Sensor leads added to a bottle conveyor need something to be tied to where they climb from its flank to above the chain. Design an upright support for them; each conveyor has two, so 60 a year.

The conveyor's side is a 3 mm stainless sheet whose upper edge lies 17 mm below the chain's top. The support is fixed to it, overlaps it by at least 100 mm, and rises at least 150 mm above the chain. Leads are up to 12 mm thick and are held by ties 7.6 mm wide, at any height on the free part. Sticky splashes are wiped off by hand. There is no load apart from the leads.

I bend a shallow channel from 1.9 mm stainless 304. It welds directly to the conveyor's side and needs no coat against the splashes.

The channel is 44 mm wide and 18 mm deep outside. That leaves 16 mm inside, so a 12 mm lead lies below the rims. A length of 340 mm covers both the overlap and the rise.

Ten slots of 22 x 9 mm run up the back, 32 mm apart. A tie passes through a slot and round one flank, and the 22 mm length leaves room to shift a 7.6 mm tie. Between the slots 10 mm of metal remains. They are cut in the flat with the outline, and the cut edges are broken by 0.3 mm for the leads and for the hands that wipe it.

The part in CadQuery (millimetres):

```python
"""Cable duct."""

import cadquery as cq

T2 = 1.9
EDGE_BREAK = 0.3  # brushed onto the cut edges of sheets, plates and tubes that hands meet and that are too long to tumble

# The bent sheet
inside = (
    cq.Workplane("XY")
    .box(44 - 2 * T2, 18, 340, centered=(True, False, False))
    .translate((0, T2, 0))
    .edges("|Z and <Y")
    .fillet(2)
)
part = (
    cq.Workplane("XY")
    .box(44, 18, 340, centered=(True, False, False))
    .edges("|Z and <Y")
    .fillet(2 + T2)
    .cut(inside)
)

# Chamfers the cut edges on both faces of the sheet, but not across its thickness
part = (
    part.faces("<Z or >Z or >Y")
    .edges()
    .filter(lambda e: abs(e.Length() - T2) > 0.01)
    .chamfer(EDGE_BREAK)
)

# Slots along the base
slots = (
    cq.Workplane("XZ", origin=(0, 0, 170))
    .rarray(1, 32, 1, 10)
    .slot2D(22, 9, 90)
    .extrude(-T2)
)
part = (
    part.cut(slots)
    .edges(cq.selectors.BoxSelector((-6, -1, 5), (6, T2 + 1, 335), boundingbox=True))
    .edges("not |Y")
    .chamfer(EDGE_BREAK)
)

result = part
```
